- Robot elbow: carries the forearm, its own motor and three wrist motors. 60 a year.
- Datum: elbow axis (y) at the forearm's middle plane; x rearward, z up.
- Joint adapter: Ø220, seated at y 66, twelve M10 on Ø194; 2,500 Nm peak.
- Elbow motor: on the axis, 130 square, inserted from −y; its 135 square cover fills y −64 to −51.
- Forearm tube: face at x −500, z 125; spigot Ø132, eighteen M6 on Ø145. A Ø130 motor pack behind it reaches x −241; its two grease plugs, at x −442 (30° above +y) and x −464 (underneath), must be reached from outside.
- Upper arm: beyond y 100; stop pads from y 82, ±26° off its middle, push 30 kN at radius 142.
- Cable flange: at (−154, 82, 127), hole Ø50, four M5 on Ø61.
- Rear cover: 114 × 206 at x 128, z 80; six M5 at y ±49, z 12, 80 and 148.
- Hose clamp: two M5 at x 128, y −118, z 125 and 159.
- On top: 40 kg on four M8, 300 × 96.
- Mist; water must drain.

A tube for the wrist motors and a drum for the elbow motor have to become one stiff, light piece. A cored sand casting in A356 does that with a pattern that 60 a year can carry.

The tube is 168 mm across with 9 mm walls, thinned to 5 mm at the side pockets. Its mouth thickens to a ring 24 mm long for the M6 threads.

The joint seat is backed by 28 mm of metal, enough for M10 threads 23 mm deep. At 25 kN a screw, friction holds 12 × 25 × 0.15 × 0.097 = 4.4 kNm against the 2.5 kNm peak, and the seat's 220 mm bore backs it up when a stop pushes sideways.

One solid lug meets both stop pads. The motor passes a 134 mm square opening, and its cover sits in a round recess. A 6.6 mm hole at the lowest point drains the hollow.

The part in CadQuery (millimetres):

```python
"""Elbow housing."""

from math import acos, atan2, cos, hypot, pi, radians, sin, tan
import cadquery as cq


class Bolts:
    """Socket screws, class 12.9, set with sealing thread locker: thread, length, what they clamp; then pitch circle, count and first angle, or a grid."""

    def __init__(self, d, length, grip, circle=0, count=1, start=0, grid=(), washer=(0, 0, 0)):
        self.d, self.length, self.grip = d, length, grip
        self.circle, self.count, self.start = circle, count, start
        self.grid = grid
        self.washer = washer  # outside, bore, thickness

    @property
    def depth(self):
        return round(self.length - self.grip - self.washer[2] + 4 * PITCH[self.d])

    @property
    def counterbore(self):
        return max(SPOT[self.d], self.washer[0] + 2)

    def spots(self):
        if self.grid:
            dx, dy, nx, ny = self.grid
            return [pos((i - (nx - 1) / 2) * dx, (j - (ny - 1) / 2) * dy) for i in range(nx) for j in range(ny)]
        angles = [radians(self.start) + 2 * pi * k / self.count for k in range(self.count)]
        return [pos(self.circle / 2 * cos(a), self.circle / 2 * sin(a)) for a in angles]


def pos(x, y, z=0):
    return cq.Location((x, y, z))


def up(z):
    return pos(0, 0, z)


def spin(angle):
    return cq.Location((0, 0, 0), (0, 0, 1), angle)


ELBOW_OFFSET = 125
LEAD = 1  # lead-ins on the castings' seats
DRAFT = 1.2
KEEL_BLEND = 10
POCKET_BLENDS = (2, 4)
GASKET = 0.85
VENT = 6.6
SIDE_PLUG = (12, 1.5, 12)
PITCH = {3: 0.5, 4: 0.7, 5: 0.8, 6: 1, 8: 1.25, 10: 1.5, 12: 1.75, 16: 2}
SPOT = {4: 8, 5: 10, 6: 11, 8: 15, 10: 18, 12: 20, 16: 26}  # counterbores, DIN 974
RANGE_3, OVERRUN_3 = (-175, 75), 2  # the elbow's lug meets a buffer so many degrees past each end
ELBOW_STOP_R, ELBOW_BUFFER, ELBOW_BUFFER_ANGLE = 142, (56, 72, 18), 26  # across, along the stroke, thick; either side of the arm's middle
ELBOW_SEAT = 66
ADAPTER_3 = (220, 24)
ADAPTER_3_BOLTS = Bolts(10, 30, 13, 194, 12, 15)
TUBE_D, TUBE_FRONT, TUBE_REAR, TUBE_FLAT, TUBE_NOSE = 168, -500, 128, 79, (160, 22)
TUBE_WALL, TUBE_MOUTH, TUBE_RING, TAIL_WALL = 9, 132, 24, 17
KEEL = ((0, -474, 48, 124), (52, -474, 66, 122.5), (71, -466, 97, 117))  # y, tip x, tip z, radius at axis 3
RECESS_D, RECESS_FLOOR, MOTOR_3_HOLE = 208, -49, (134, 14)
KEEL_ROOM, ELBOW_RING = 44, 28
POCKETS, POCKET_DEPTH = (((-410, 97), (-252, 101), (-256, 8)), ((-258, 16), (-104, 80), (-127, -60))), 25
ROUND_POCKET, POCKET_WALL = (-218, 74, 32), 5
TOP_PADS, PAD_SIZE, PAD_TOP, PAD_HOLES = (-205, 95), (120, 20), 215, (96, 8)
FLAT_PADS, FLAT_PAD_FACE, FLAT_PAD_AT = ((-474, 44, 26), (-283, 34, 16)), -82, 129  # x, length, pitch of the holes
LOBE_ROWS = ((-2, 77, 8, 42), (50, 112, 32, 58), (112, 158, 57, 62))  # x, reach, half height outside and at the tube
TAIL, TAIL_FOOT = 116, -26
REAR_COVER = (114, 206, 30)
REAR_COVER_AT = 80
REAR_WINDOW, REAR_WINDOW_AT = (78, 116), 108
REAR_BOLTS = Bolts(5, 35, REAR_COVER[2] + GASKET - 6, grid=(98, 68, 2, 3))
TAIL_HOLE, TAIL_HOLES = 6.6, [(s * 48, z) for s in (1, -1) for z in (44, 56)]  # under the gasket: they bolt the casting down for milling
GLAND_AT, GLAND_HOLE, GLAND_BOSS, GLAND_SIZE = (-154, 127), 50, (76, 82), (72, 6, 28)  # the hole passes a plug beside three cables
GLAND_BOLTS = Bolts(5, 16, GLAND_SIZE[1], 61, 4, 45)
STOP_LUG_TOP = 98
SIDE_PLUG_AT, LOBE_PLUG_AT, PLUG_SEAT = (-152, 70), (100, -99, 180), 18
SIDE_PLUG_SUNK = 1.5  # the spot face under the keel's plug
HOOP_UP = 142
HOOP_CLAMP_AT = -118
HOOP_BOLTS = Bolts(5, 25, 12, 34, 2, 90)
EXTENSION_FLANGE = (158, 14)
EXTENSION_BOLTS = Bolts(6, 25, EXTENSION_FLANGE[1], 145, 18, 10)
WRIST_MOTORS_AT = -79
CASE_PORTS = ((21, 330), (43, 90))
FORK_BOLTS = Bolts(10, 35, 20, grid=(48, 68, 2, 2), washer=(20, 10.5, 2))
TO_FAR = cq.Location(cq.Plane((0, 0, 0), (1, 0, 0), (0, 1, 0)))
TO_NEAR = cq.Location(cq.Plane((0, 0, 0), (1, 0, 0), (0, -1, 0)))
TO_FRONT = cq.Location(cq.Plane((0, 0, 0), (0, 1, 0), (-1, 0, 0)))
TO_REAR = cq.Location(cq.Plane((0, 0, 0), (0, 1, 0), (1, 0, 0)))
FLIP = cq.Location((0, 0, 0), (1, 0, 0), 180)


def outline(points, corner, rounded=lambda v: True):
    """A closed outline through the points, its corners rounded."""
    points = list(points)
    if sum(a[0] * b[1] - b[0] * a[1] for a, b in zip(points, points[1:] + points[:1])) < 0:
        points.reverse()
    face = cq.Face.makeFromWires(cq.Wire.makePolygon([cq.Vector(x, y, 0) for x, y in points], close=True))
    return face.fillet2D(corner, [v for v in face.Vertices() if rounded(v)]).outerWire()


def ring(x, y, r):
    return cq.Wire.makeCircle(r, cq.Vector(x, y, 0), cq.Vector(0, 0, 1))


def side(y):
    """The plane across the arm at y: its x and y are the piece's x and z."""
    return cq.Plane((0, y, 0), (1, 0, 0), (0, -1, 0))


def tapered(profile, at, depth, taper):
    """A block up from an outline in a frame, narrowing by the taper."""
    end = profile.offset2D(-abs(depth) * tan(radians(taper)), "intersection")[0]
    return cq.Solid.makeLoft([profile, end.moved(up(depth))], True).moved(at)


def on_rim(d, z, angle=0):
    """The frame that looks out of a round face."""
    return up(z) * spin(angle) * TO_REAR * up(d / 2)


def turn(points, at):
    """Revolves a half section about the z axis of a frame."""
    return cq.Workplane("XZ").polyline(points).close().revolve(360, (0, 0, 0), (0, 1, 0)).val().moved(at)


def cylinder(d, low, high, at, edge=0):
    """A cylinder along the z axis of a frame, its ends chamfered."""
    body = cq.Workplane("XY", origin=(0, 0, low)).circle(d / 2).extrude(high - low)
    if edge:
        body = body.edges("%CIRCLE").chamfer(edge)
    return body.val().moved(at)


def hole(spots, d, depth, lead=0):
    """Holes down from the spots, with a lead-in."""
    tool = cq.Workplane("XY").circle(d / 2).extrude(-depth)
    if lead:
        tool = tool.union(cq.Solid.makeCone(d / 2 + lead, d / 2, lead, cq.Vector(0, 0, 0), cq.Vector(0, 0, -1)))
    return cq.Workplane("XY").newObject([tool.val().moved(spot) for spot in spots])


def tapped(bolts, face, depth=None):
    return hole([face * spot for spot in bolts.spots()], bolts.d, depth or bolts.depth)


def drafted(length):
    return length * tan(radians(DRAFT))


ELBOW_BUFFER_SPOTS = {s: spin(270 + s * ELBOW_BUFFER_ANGLE) * pos(ELBOW_STOP_R, 0) for s in (-1, 1)}


def buffer_end(spot, y):
    """The two ends of a line across a buffer of axis 3, so far along its stroke."""
    return [(spot * pos(s * ELBOW_BUFFER[0] / 2, y)).toTuple()[0][:2] for s in ((-1, 1) if y > 0 else (1, -1))]


BOTH_SIDES = (1, TO_NEAR), (-1, TO_FAR)
MOUTH = pos(TUBE_FRONT, 0, ELBOW_OFFSET) * TO_FRONT
REAR_FACE = pos(TUBE_REAR, 0, REAR_COVER_AT) * TO_REAR
HOOP_FACE = pos(TUBE_REAR, HOOP_CLAMP_AT, HOOP_UP) * TO_REAR
KEEL_FOOT = up(-KEEL[0][3]) * FLIP
GLAND_FACE = pos(GLAND_AT[0], GLAND_BOSS[1], GLAND_AT[1]) * TO_FAR
CASE_HATCHES = [MOUTH * on_rim(TUBE_D, WRIST_MOTORS_AT + z, angle) for z, angle in CASE_PORTS]
FLAT_PAD_HOLES = [[(x + s * pitch / 2, FLAT_PAD_AT) for s in (1, -1)] for x, _, pitch in FLAT_PADS]
TOP_PAD_HOLES = [(x, s * PAD_HOLES[0] / 2, PAD_TOP) for x in TOP_PADS for s in (1, -1)]


def keel_section(y, tip_x, tip_z, r):
    """The keel's side view: from its tip under the tube, round axis 3, and back inside the tube."""
    touch = atan2(tip_z, tip_x) + acos(r / hypot(tip_x, tip_z))
    return (
        cq.Workplane(side(y))
        .moveTo(r, 0)
        .lineTo(r - 6, ELBOW_OFFSET)
        .lineTo(tip_x, ELBOW_OFFSET)
        .lineTo(tip_x - 1, tip_z)
        .lineTo(r * cos(touch), r * sin(touch))
        .threePointArc((0, -r), (r, 0))
        .close()
    )


def lobe(wall):
    sections = []
    for x, reach, outer, inner in LOBE_ROWS[bool(wall):]:
        half = [(-reach + 1.5 * wall, outer - wall), (-52, inner - wall), (0, inner - wall + 2)]
        points = [(y, ELBOW_OFFSET + z) for y, z in half[::-1]] + [(y, ELBOW_OFFSET - z) for y, z in half]
        section = outline(points, 6, lambda v: v.X < -55)
        sections.append(section.moved(pos(x - wall / TUBE_WALL, 0) * TO_REAR))
    part = cq.Workplane(obj=cq.Solid.makeLoft(sections))
    if not wall:
        part = part.union(cq.Solid.extrudeLinear(sections[-1], [], cq.Vector(TUBE_REAR - LOBE_ROWS[-1][0], 0, 0)))
    return part


def top_pad(x, top):
    """A saddle across the tube, drafted toward both of its ends."""
    points = [
        (x + s * (PAD_SIZE[1] / 2 + 1 - drafted(abs(y))), y)
        for s in (1, -1)
        for y in (-s * PAD_SIZE[0] / 2, 0, s * PAD_SIZE[0] / 2)
    ]
    return tapered(outline(points, 8, lambda v: abs(v.Y) > 1), up(top), PAD_TOP - 40 - top, -4)


def stop_lug():
    """One block between both buffers of axis 3, hollowed round the cable entry."""
    swings = {-1: RANGE_3[1] + OVERRUN_3, 1: RANGE_3[0] - OVERRUN_3}
    corners = [
        p
        for s, spot in ELBOW_BUFFER_SPOTS.items()
        for p in buffer_end(spin(-swings[s]) * spot, s * (ELBOW_BUFFER[1] / 2 + drafted(ELBOW_BUFFER[2])))
    ]
    lug = tapered(outline(corners, 4), cq.Location(side(STOP_LUG_TOP)), STOP_LUG_TOP - KEEL[1][0], -DRAFT)
    r, height = GLAND_BOSS[0] / 2, STOP_LUG_TOP - GLAND_BOSS[1]
    return cq.Workplane(obj=lug).cut(turn([(0, 0), (r - 1, 0), (r - 1, 0.1), (r, height), (0, height)], GLAND_FACE))


def elbow_shell():
    length = TUBE_REAR - TUBE_FRONT
    face = cq.Location(side(-TUBE_FLAT - 1))
    pockets = cq.Workplane("XY").newObject(
        [tapered(outline(corners, 11), face, -POCKET_DEPTH, 12) for corners in POCKETS]
        + [tapered(ring(*ROUND_POCKET), face, -POCKET_DEPTH + 8, 12)]
    )

    sections = [keel_section(s * y, *row).val() for s, rows in ((-1, KEEL[::-1]), (1, KEEL[1:])) for y, *row in rows]
    keel = (
        cq.Workplane(obj=cq.Solid.makeLoft(sections, True))
        .edges()
        .filter(lambda e: abs(abs(e.Center().y) - KEEL[1][0]) < 0.01 and e.Center().z < KEEL[0][2] - 8)
        .fillet(KEEL_BLEND)
        .cut(pockets)
    )
    rims = [e for rim in keel.faces("<Y").val().innerWires() for e in rim.Edges()]
    keel = keel.newObject(rims).fillet(POCKET_BLENDS[0])
    keel = keel.faces("|Y and (not <Y) and (not >Y)").edges().fillet(POCKET_BLENDS[1])

    nose = [(0, -length), (TUBE_D / 2, -length), (TUBE_D / 2, -TUBE_NOSE[1]), (TUBE_NOSE[0] / 2, 0), (0, 0)]
    # The pockets run up into the tube's flank, as far as its wall allows
    shell = (
        cq.Workplane(obj=turn(nose, MOUTH))
        .cut(pockets)
        .union(cylinder(TUBE_D - 2 * (TUBE_WALL - POCKET_WALL), -length + 1, -TUBE_NOSE[1], MOUTH))
        .intersect(cq.Workplane("XY", origin=(0, 0, ELBOW_OFFSET)).box(3 * length, 2 * TUBE_FLAT, 2 * TUBE_D))
        .union(keel)
        .union(lobe(0))
    )
    for x in TOP_PADS:
        shell = shell.union(top_pad(x, PAD_TOP))
    tail = [(0, TAIL_FOOT), (TAIL / 2, TAIL_FOOT + drafted(TAIL / 2)), (TAIL / 2, ELBOW_OFFSET - 20)]
    shell = shell.union(
        cq.Workplane("YZ", origin=(TUBE_REAR, 0, 0))
        .polyline(tail + [(-y, z) for y, z in tail[:0:-1]])
        .close()
        .extrude(-TAIL / 2)
    )
    for s in (1, -1):
        for x, size, _ in FLAT_PADS:
            slot = cq.Workplane("XY").pushPoints([(x, FLAT_PAD_AT)]).slot2D(size, 18).val()
            shell = shell.union(tapered(slot, cq.Location(side(s * FLAT_PAD_FACE)), -8 * s, -10))
    shell = shell.union(tapered(ring(*GLAND_AT, GLAND_BOSS[0] / 2), cq.Location(side(GLAND_BOSS[1])), 24, -4))
    shell = shell.union(stop_lug())
    recess = tapered(ring(0, 0, RECESS_D / 2 - 2), cq.Location(side(RECESS_FLOOR)), TUBE_FLAT + RECESS_FLOOR + 1, -5)
    return shell.cut(recess)


def motor_3_hole(y, depth):
    """The motor's flange passes it."""
    size, corner = MOTOR_3_HOLE
    return (
        cq.Workplane(side(y))
        .rect(size, size)
        .extrude(-depth)
        .edges("|Y")
        .chamfer(corner)
        .edges("|Y")
        .fillet(6)
    )


def elbow_room():
    """Tube, keel and lobe are one dry hollow, drained at the keel; the motors, plugs and gear case in it are sealed."""
    length, bore = TUBE_REAR - TUBE_FRONT, TUBE_D - 2 * TUBE_WALL
    keel = keel_section(KEEL_ROOM, KEEL[-1][1] + 70, KEEL[-1][2] - 40, KEEL[-1][3] - TUBE_WALL).extrude(2 * KEEL_ROOM)
    window = (
        cq.Workplane("YZ", origin=(TUBE_REAR + 5, 0, REAR_WINDOW_AT))
        .rect(*REAR_WINDOW)
        .extrude(-44)
        .edges("|X")
        .fillet(16)
    )
    return (
        cq.Workplane(obj=cylinder(bore, -length + TAIL_WALL, -TUBE_RING, MOUTH, 5))
        .intersect(
            cq.Workplane("XY", origin=(0, 0, ELBOW_OFFSET)).box(3 * length, 2 * (TUBE_FLAT - TUBE_WALL), 2 * TUBE_D)
        )
        .union(keel)
        .union(lobe(TUBE_WALL))
        .cut(cylinder(RECESS_D + 2 * TUBE_WALL, -TUBE_D, RECESS_FLOOR + TUBE_WALL, TO_FAR, 5))
        .cut(cylinder(ADAPTER_3[0] + 2 * TUBE_WALL, ELBOW_SEAT - ELBOW_RING, TUBE_D, TO_FAR, 5))
        .union(motor_3_hole(RECESS_FLOOR - 1, TUBE_FLAT - RECESS_FLOOR + 1))
        .union(window)
    )


elbow = elbow_shell().cut(elbow_room())
elbow = elbow.cut(hole([MOUTH], TUBE_MOUTH, TUBE_RING + 1, LEAD))
elbow = elbow.cut(tapped(EXTENSION_BOLTS, MOUTH))
# Far side (+y): the adapter's seat and the cable entry; then the ways to the motor pack's grease plugs, one on the far side and one underneath
elbow = elbow.cut(hole([TO_FAR * up(TUBE_FLAT)], ADAPTER_3[0], TUBE_FLAT - ELBOW_SEAT))
elbow = elbow.cut(tapped(ADAPTER_3_BOLTS, TO_FAR * up(ELBOW_SEAT)))
elbow = elbow.cut(hole([GLAND_FACE], GLAND_HOLE, GLAND_BOSS[1] - KEEL[1][0], LEAD))
elbow = elbow.cut(tapped(GLAND_BOLTS, GLAND_FACE, GLAND_BOSS[1] - KEEL[1][0]))
elbow = elbow.cut(hole([face * up(TUBE_WALL) for face in CASE_HATCHES], FORK_BOLTS.counterbore, 3 * TUBE_WALL))
# Rear face
elbow = elbow.cut(tapped(REAR_BOLTS, REAR_FACE))
elbow = elbow.cut(hole([REAR_FACE * pos(*p) for p in TAIL_HOLES], TAIL_HOLE, TAIL_WALL + 1))
elbow = elbow.cut(tapped(HOOP_BOLTS, HOOP_FACE, TAIL_WALL + 1))
elbow = elbow.cut(hole([KEEL_FOOT], VENT, 2 * TUBE_WALL + 2))
# Pads for the user's 40 kg and for hose holders, and the plugs in the keel and the lobe
elbow = elbow.cut(hole([pos(*p) for p in TOP_PAD_HOLES], PAD_HOLES[1], 18))
elbow = elbow.cut(
    hole([pos(x, s * FLAT_PAD_FACE, z) * way for s, way in BOTH_SIDES for x, z in FLAT_PAD_HOLES[0]], 5, 6)
)
near = cq.Location(side(FLAT_PAD_FACE))
elbow = elbow.cut(hole([near * pos(*p) for p in FLAT_PAD_HOLES[1]], 6, -2 * FLAT_PAD_FACE))
elbow = elbow.cut(hole([near * pos(*SIDE_PLUG_AT)], SIDE_PLUG[0], -FLAT_PAD_FACE))
elbow = elbow.cut(hole([near * pos(*SIDE_PLUG_AT)], PLUG_SEAT, SIDE_PLUG_SUNK - KEEL[-1][0] - FLAT_PAD_FACE))
lobe_plug = pos(*LOBE_PLUG_AT) * up(TUBE_WALL)
elbow = elbow.cut(hole([lobe_plug], PLUG_SEAT, TUBE_WALL))
elbow = elbow.cut(hole([lobe_plug], SIDE_PLUG[0], 3 * TUBE_WALL))

result = elbow
```
